One bracket has to hold a gearmotor and a shoulder shaft to a mannequin's spine. The datum is the shaft axis, where it crosses the plane of the spine's left face.

The spine is a 30 mm tube centred 25 mm ahead of the axis. M6 bolts come through it 32 mm above the axis and 28, 61 and 193 mm below. The motor sits on the spine's side of the bracket, its axis 84.4 mm ahead and 130 mm below: 26 mm pilot, three M6 threads on a 50.8 mm circle, one of them straight ahead of the motor axis. Two flange bearings face each other, mounting faces 118 mm apart, each with two M6 holes 53 mm apart. The 15 mm shaft arrives with both bearings on it and is lowered in from above. It is hollow and its inner end stops 4 mm to the left of the datum; a lamp lead enters it there through a 17 mm grommet in the bracket.

A crank cover takes four M4 screws, placed along and across the line from motor axis to shaft: two 46 mm from the motor axis, away from the shaft, at ±46 mm, and two 45 mm toward the shaft at ±65 mm. A separate 3 mm plate will be welded across the underside. Someone may push 250 N fore and aft on the arm, 221 mm from the spine. 400 a year.

Motor, inner bearing and spine bolts all belong on one flat wall, because then a single laser cut fixes the distance from motor to shaft. A second, shorter wall carries the outer bearing. Bent from one 3 mm S355 blank with 3 mm inside radii, the two walls and the 92 mm high back form a U 124 mm wide, which gives the 118 mm between faces.

The short wall has a 17 mm slot open at the top, so the shaft drops in with its bearings. One inner bearing screw is reached through that slot, the other through a 12 mm hole below it.

Three millimetres is too thin to tap for M6, so the long wall has 8.7 mm holes for clinch nuts, and 5.4 mm ones for the cover's M4.

The 250 N push puts 250 × 0.221 = 55 N m into the long wall. In an open U it would bend the back, 92 × 3 mm in section, at 55,000 / (92 × 3² / 6) = 400 MPa, past the 355 MPa at which S355 yields. So strength as well as stiffness rests on the welded plate, and both are to be tested.

CAD program (FreeCAD, mm):

```python
"""Drive bracket. The origin is the brief's datum; X points backward, Y up and Z to the left, away from the spine."""

import math

import FreeCAD as App
import Part
from FreeCAD import Vector

SHAFT_X = 25
CLEAR = {3: 3.4, 4: 4.5, 5: 5.5, 6: 6.6, 8: 9}
CLINCH = {4: (5.4, 7.9, 2), 6: (8.7, 11, 4)}  # hole, body, height
PLATE_T = 3
PLATE_R = 3
CENTRES = 155
MOTOR_WAY = 237
Z = Vector(0, 0, 1)
MOTOR_AT = App.Rotation(Z, MOTOR_WAY).multVec(Vector(CENTRES, 0, 0))
BRACKET_W, BRACKET_H, BRACKET_BACK, BRACKET_R, SHAFT_SLOT, ACCESS_D = 124, 92, 45, 14, 17, 12
BRACKET_BOLTS = [Vector(-SHAFT_X, y, 0) for y in (32, -28, -61, -193)]
BEARING_PITCH = 53
MOTOR_PCD = 50.8
MOTOR_PILOT = 26
MOTOR_SCREWS = [App.Rotation(Z, 60 + 120 * k).multVec(Vector(MOTOR_PCD / 2, 0, 0)) for k in range(3)]
GUARD_RIM = 72
GUARD = App.Placement(MOTOR_AT, App.Rotation(Z, MOTOR_WAY - 180))
GUARD_SCREWS = [(x, side * y) for x, y in ((-46, 46), (45, 65)) for side in (-1, 1)]


def channel(width, height, thick, radius):
    """The section of a sheet bent to a U that stands on y = 0."""
    half, outer = width / 2, radius + thick
    bend = half - outer  # the bends are centred on (-bend, outer) and (bend, outer)

    def line(x1, y1, x2, y2):
        return Part.LineSegment(Vector(x1, y1, 0), Vector(x2, y2, 0)).toShape()

    def corner(side, r):
        middle = r * math.sqrt(0.5)
        return Part.Arc(Vector(side * (bend + r), outer, 0),
                        Vector(side * (bend + middle), outer - middle, 0),
                        Vector(side * bend, outer - r, 0)).toShape()

    return Part.Face(Part.Wire([
        line(-half, height, -half, outer),
        corner(-1, outer),
        line(-bend, 0, bend, 0),
        corner(1, outer),
        line(half, outer, half, height),
        line(half, height, half - thick, height),
        line(half - thick, height, half - thick, outer),
        corner(1, radius),
        line(bend, thick, -bend, thick),
        corner(-1, radius),
        line(-half + thick, outer, -half + thick, height),
        line(-half + thick, height, -half, height),
    ]))


def plate(points, round_below):
    """A flat plate on z = 0, its corners rounded where x is less than round_below."""
    outline = Part.makePolygon([Vector(x, y, 0) for x, y in points + points[:1]])
    solid = Part.Face(outline).extrude(Vector(0, 0, PLATE_T))
    corners = [e for e in solid.Edges if e.BoundBox.ZLength > PLATE_T / 2 and e.CenterOfMass.x < round_below]
    return solid.makeFillet(BRACKET_R, corners)


BRACKET_FLAT = BRACKET_BACK - PLATE_T - PLATE_R


def motor_wall():
    """The bracket's long wall, which lies on the spine."""
    top, front, bottom = BRACKET_H / 2, round(MOTOR_AT.x) - GUARD_RIM, BRACKET_BOLTS[-1].y - BRACKET_R
    wall = plate([(BRACKET_FLAT, top), (-GUARD_RIM, top), (front, round(MOTOR_AT.y) + BRACKET_R), (front, bottom),
                  (0, bottom), (BRACKET_FLAT - BRACKET_R, -top), (BRACKET_FLAT, -top)], 1)
    holes = [([Vector(0, 0, 0)], SHAFT_SLOT),
             ([MOTOR_AT], MOTOR_PILOT + 0.4), ([MOTOR_AT + at for at in MOTOR_SCREWS], CLEAR[6]), (BRACKET_BOLTS, CLINCH[6][0]),
             ([Vector(0, -BEARING_PITCH / 2, 0), Vector(0, BEARING_PITCH / 2, 0)], CLINCH[6][0]),
             ([GUARD.multVec(Vector(x, y, 0)) for x, y in GUARD_SCREWS], CLINCH[4][0])]
    return wall.cut([Part.makeCylinder(d / 2, PLATE_T, at) for places, d in holes for at in places])


def bearing_wall():
    """The bracket's short wall: the shaft drops into its slot, and a driver reaches the far bearing through it."""
    top, nose = BRACKET_H / 2, -BEARING_PITCH / 2 - BRACKET_R
    wall = plate([(BRACKET_FLAT, top), (0, top), (nose, BRACKET_R), (nose, -BRACKET_R),
                  (-BRACKET_R, -top), (BRACKET_FLAT, -top)], -1)
    r = SHAFT_SLOT / 2
    arc = Part.Arc(Vector(-r, 0, 0), Vector(0, -r, 0), Vector(r, 0, 0)).toShape()
    sides = Part.makePolygon([Vector(r, 0, 0), Vector(r, top + 1, 0), Vector(-r, top + 1, 0), Vector(-r, 0, 0)])
    slot = Part.Face(Part.Wire([arc] + sides.Edges)).extrude(Vector(0, 0, PLATE_T))
    holes = [Part.makeCylinder(CLEAR[6] / 2, PLATE_T, Vector(x, 0, 0)) for x in (-BEARING_PITCH / 2, BEARING_PITCH / 2)]
    access = Part.makeCylinder(ACCESS_D / 2, PLATE_T, Vector(0, -BEARING_PITCH / 2, 0))
    return wall.cut([slot, access] + holes)


near, far = motor_wall(), bearing_wall().translated(Vector(0, 0, BRACKET_W - PLATE_T))
section = channel(BRACKET_W, PLATE_T + PLATE_R + 1, PLATE_T, PLATE_R)
section.Placement = App.Placement(Vector(BRACKET_BACK, BRACKET_H / 2, BRACKET_W / 2),
                                  App.Rotation(Vector(0, 0, 1), Vector(-1, 0, 0), Vector(0, -1, 0), "XYZ"))
web = section.extrude(Vector(0, -BRACKET_H, 0))

result = web.multiFuse([near, far]).removeSplitter()
Part.show(result)
```
